Sheets of this kind, stacked 87 mm long, form the stator of a servo motor: 4.68 N m at stall, 16 N m at peak, 5,000 rpm.

The stack is shrunk into an aluminium housing with a bore of 76 H6. Inside it runs a ten-pole rotor, 43 mm over its band. The winding has twelve coils, one round each tooth, each of 38 turns of 0.71 mm wire, laid by a needle that comes in from the bore. Insulation 0.5 mm thick lines every slot. At full speed the flux alternates at 417 Hz.

A key in the stacking fixture, and later one on the mandrel that sets the stack in the housing, must hold all sheets at the same angle. Self-bonding varnish joins them into one stack.

We need 1,740,000 a year.

At 417 Hz the iron has to be thin and low in loss, so this is 0.5 mm M400-50A, stamped whole. The strip comes coated with the self-bonding varnish, which also insulates each sheet from the next, so the sheets need no interlocks or welds. One piece keeps the bore as round as the die makes it.

The outside is 76.1 mm, held to -0.015/+0.075. In the H6 bore that is at least 0.065 mm tight, and the uneven band lets the die start near the low limit and wear larger. The 44 mm bore leaves a running gap of 0.5 mm.

Twelve parallel teeth, 6 mm wide, carry the coils. The slots reach out to 33.3 mm from the axis, which leaves 4.75 mm of back iron at mid-slot. Their mouths are 2.4 mm wide to let the winding needle in, and their corners are rounded for the lining.

The key's notch, 4 mm wide, is cut behind a tooth, where the back iron has most to spare.

CAD program (CadQuery, mm):

```python
"""Stator lamination."""

import math
import cadquery as cq

SHEET = 0.5
STATOR_D, STATOR_BORE, SHRINK = 76, 44, 0.1
TEETH, TOOTH_W, TIP_AT, SLOT_FLOOR, SLOT_MOUTH = 12, 6, 23.5, 33.3, 2.4
HALF_PITCH = 180 / TEETH
NOTCH_W, NOTCH_DEPTH, NOTCH_R = 4, 1.5, 0.3
LINER_T = 0.5
LINER_R = 0.3


def sin(angle):
    return math.sin(math.radians(angle))


def cos(angle):
    return math.cos(math.radians(angle))


def tan(angle):
    return math.tan(math.radians(angle))


def polar(radius, angle):
    """A place in a piece on the shaft's axis."""
    return (-radius * sin(angle), radius * cos(angle))


def slot_corners(inset=0.0):
    """One side of a slot about +x: its floor corner, the corner under the tooth's tip, and the tip's end."""
    flank, tip, floor = TOOTH_W / 2 + inset, TIP_AT + inset, SLOT_FLOOR - inset
    under = (tip * cos(HALF_PITCH) + flank * sin(HALF_PITCH), tip * sin(HALF_PITCH) - flank * cos(HALF_PITCH))
    end = (under[0] + (under[1] - SLOT_MOUTH / 2) * tan(HALF_PITCH), SLOT_MOUTH / 2)
    return (floor, floor * tan(HALF_PITCH) - flank / cos(HALF_PITCH)), under, end


def slot(inset=0.0):
    """A slot about +x, open to the bore."""
    side = [*slot_corners(inset), (STATOR_BORE / 2 - 1, SLOT_MOUTH / 2)]
    return (
        cq.Workplane("XY")
        .polyline([*side, *[(x, -y) for x, y in reversed(side)]])
        .close()
        .extrude(SHEET)
        .edges("|Z")
        .filter(lambda e: abs(e.Center().y) > SLOT_MOUTH)
        .fillet(LINER_R + LINER_T - inset)
    )


def notch():
    """Behind a tooth, through the whole stack: it runs on the key of the stacking fixture and of the mandrel that sets the stator in its housing."""
    return (
        cq.Workplane("XY")
        .rect(NOTCH_W, 2 * NOTCH_DEPTH)
        .extrude(SHEET)
        .edges("|Z")
        .fillet(NOTCH_R)
        .rotate((0, 0, 0), (0, 0, 1), HALF_PITCH)
        .translate((*polar(STATOR_D / 2, HALF_PITCH), 0))
    )


lamination = (
    cq.Workplane("XY")
    .circle((STATOR_D + SHRINK) / 2)
    .circle(STATOR_BORE / 2)
    .extrude(SHEET)
)
for i in range(TEETH):
    lamination = lamination.cut(slot().rotate((0, 0, 0), (0, 0, 1), i * 360 / TEETH))
lamination = lamination.cut(notch())

result = lamination
```
